- Job: close the foot end of a pool cleaner's valve chamber, keep a loose rocking flapper inside, and let the water in so that the flapper starts beating by itself.
- Datum: floor under the foot's centre; x toward the hose, y sideways, z up.
- Flapper: pivots at x 66.5, z 98.5; its end sweeps a 75 mm radius. Its centre line runs down at 45° through x 0, z 32.
- Chamber: 42.8 mm wide inside at z 20, 41.2 mm at z 70. The back wall's inside leans 61° from level and passes x −13 at z 68, with a 3 mm rib down its middle, which draft makes 3.7 mm thick at the plate and which stands out to 28 mm from the flapper's centre line.
- Back wall slots: two, 2.85 mm wide, square to the flapper's centre line, at x −12, z 68, starting 13.7 mm either side of centre.
- Screw pilot for ST2.9: x 52, y 0, in a level face at z 20.
- Load: 25 kPa toward the flapper if a leaf blocks the way.
- Chlorinated water; 100,000 a year.

The plate has to sit close to the flapper without touching it while it beats. Its upper face lies 75.8 mm from the pivot, which leaves 0.8 mm to the sweep. It is 2.5 mm thick, slopes at 45° and then runs level under the screw face. Two tabs hook into the slots, so one screw through a 3.4 mm hole is enough. A notch passes the back wall's rib.

The opening is 32 mm wide and about 50 mm long on the slope. Its middle is 2.5 mm off the flapper's axis, so the flow pushes the flapper to one side and starts it.

Blocked, the plate takes 25 kPa x 42 x 67 mm = 70 N. The strips beside the opening are only about 4.3 mm wide at mid-length, so each carries a rib 5 mm deep and, with its draft, 2.4 mm thick there, on the side away from the flapper. That makes them about 20 times as stiff and holds the bow to an estimated 0.6 mm.

ASA, injection moulded, with the water opening drafted upward.

The model, in CadQuery:

```python
"""Baffle plate."""

import math
import cadquery as cq

rake, axis_z = 45, 32
draft, least_draft = 1, 0.6
wall = 2.6
corner_r = 1.3
play = 0.3
flange_z = 20
back_x, back_lean, back_r = -42.5, 61, 180
pivot_u = 94
notch_r = 5.5
upper_seat = 18
seats_from = 26
back_rib_t = 3
baffle_screw_at = (52, 0)
clear_d = 3.4
baffle_u, baffle_t, baffle_half, baffle_toe_x = 18.2, 2.5, 21, 56.2
baffle_tab_v, baffle_tab_y = (31.5, 35.8), 14
baffle_rib, baffle_rib_y, baffle_rib_t = [(16.5, 31), (10.7, 20), (10.7, -16), (16.5, -31)], 18.4, 1.9  # u, v
inlet_x, inlet_half = (-4, 31.5), 16  # 2.5 off the flapper's axis, which starts the beat
cos_rake, sin_rake = math.cos(math.radians(rake)), math.sin(math.radians(rake))


def side(u, v):
    """The x and z of a place (u, v): u up the flapper's centre line from x 0, z 32, v square to it, up toward the back wall."""
    return u * cos_rake - v * sin_rake, axis_z + u * sin_rake + v * cos_rake


def raked(u, v):
    """A workplane at (u, v), with x along u and its normal along v."""
    x, z = side(u, v)
    return cq.Workplane(cq.Plane(origin=(x, 0, z), xDir=(cos_rake, 0, sin_rake), normal=(-sin_rake, 0, cos_rake)))


def heading(start, angle, length):
    return start[0] + length * math.cos(math.radians(angle)), start[1] + length * math.sin(math.radians(angle))


def flared(place, length, width, height, angle, r=0):
    """A block on the workplane that widens by the angle on all sides as it rises."""
    grow = height * math.tan(math.radians(angle))
    foot = cq.Sketch().rect(length, width)
    top = cq.Sketch().rect(length + 2 * grow, width + 2 * grow)
    if r:
        foot = foot.vertices().fillet(r).reset()
        top = top.vertices().fillet(r + grow).reset()
    return place.placeSketch(foot, top.moved(cq.Location(cq.Vector(0, 0, height)))).loft()


def back_wall(inset):
    """All that lies ahead of the body's leaning, slightly convex back."""
    x, z = heading((back_x, flange_z), back_lean - 90, back_r)
    up = (math.cos(math.radians(back_lean)), 0, math.sin(math.radians(back_lean)))
    foot = (x - 150 * up[0], 0, z - 150 * up[2])
    return cq.Workplane(cq.Plane(origin=foot, xDir=(0, 1, 0), normal=up)).circle(back_r - inset).extrude(400)


def seat_v(u, angle):
    """How far from its centre line the flapper's seat in the chamber lies at u; the back wall's rib ends level with the seat's foot."""
    return notch_r / math.cos(math.radians(angle)) + (pivot_u - u) * math.tan(math.radians(angle))


def baffle_line(u, z):
    """A face of the baffle: down the slope from its tabs, then level under the flange."""
    v = (z - axis_z - u * sin_rake) / cos_rake
    return [side(u, baffle_tab_v[1]), side(u, v), (baffle_toe_x, z)]


def make_baffle_plate():
    under = flange_z - baffle_t
    baffle = (
        cq.Workplane("XZ")
        .polyline(baffle_line(baffle_u, flange_z) + baffle_line(baffle_u - baffle_t, under)[::-1])
        .close()
        .extrude(baffle_half + 1, both=True)
    )
    plan = (
        cq.Sketch()
        .polygon([
            (-30, -baffle_half), (51, -baffle_half), (baffle_toe_x, -5), (baffle_toe_x, 5),
            (51, baffle_half), (-30, baffle_half), (-30, -baffle_half),
        ])
        .vertices(">>X[-2]").fillet(3)
        .reset()
        .vertices(">X").fillet(12)
        .reset()
    )
    baffle = baffle.intersect(cq.Workplane("XY", origin=(0, 0, under)).placeSketch(plan).extrude(60, taper=draft))
    # between the two tabs, the top edge follows the body's back
    between_tabs = flared(raked(baffle_u, baffle_tab_v[0]), 8, 2 * baffle_tab_y, 6, 2 * draft)
    baffle = baffle.cut(between_tabs.cut(back_wall(wall + play)))
    # a notch passes the rib in the body's back
    half = back_rib_t / 2 + corner_r + 2 * play
    baffle = baffle.cut(flared(raked(baffle_u, seat_v(seats_from, upper_seat) - play), 8, 2 * half, 10, 2 * draft))
    # two ribs keep the suction from bowing it into the flapper
    for y in (baffle_rib_y, -baffle_rib_y):
        blade = flared(cq.Workplane("XY", origin=(10, y, under)), 80, baffle_rib_t, 50, least_draft)
        rib = (
            cq.Workplane("XZ", origin=(0, y, 0))
            .polyline([side(u, v) for u, v in baffle_rib])
            .close()
            .extrude(3, both=True)
        )
        baffle = baffle.union(rib.intersect(blade))
    inlet = cq.Workplane("XY", origin=(sum(inlet_x) / 2, 0, flange_z))
    baffle = baffle.cut(flared(inlet, inlet_x[1] - inlet_x[0], 2 * inlet_half, 50, least_draft, r=6))
    return baffle.copyWorkplane(cq.Workplane("XY", origin=(*baffle_screw_at, flange_z))).hole(clear_d)


result = make_baffle_plate()
```
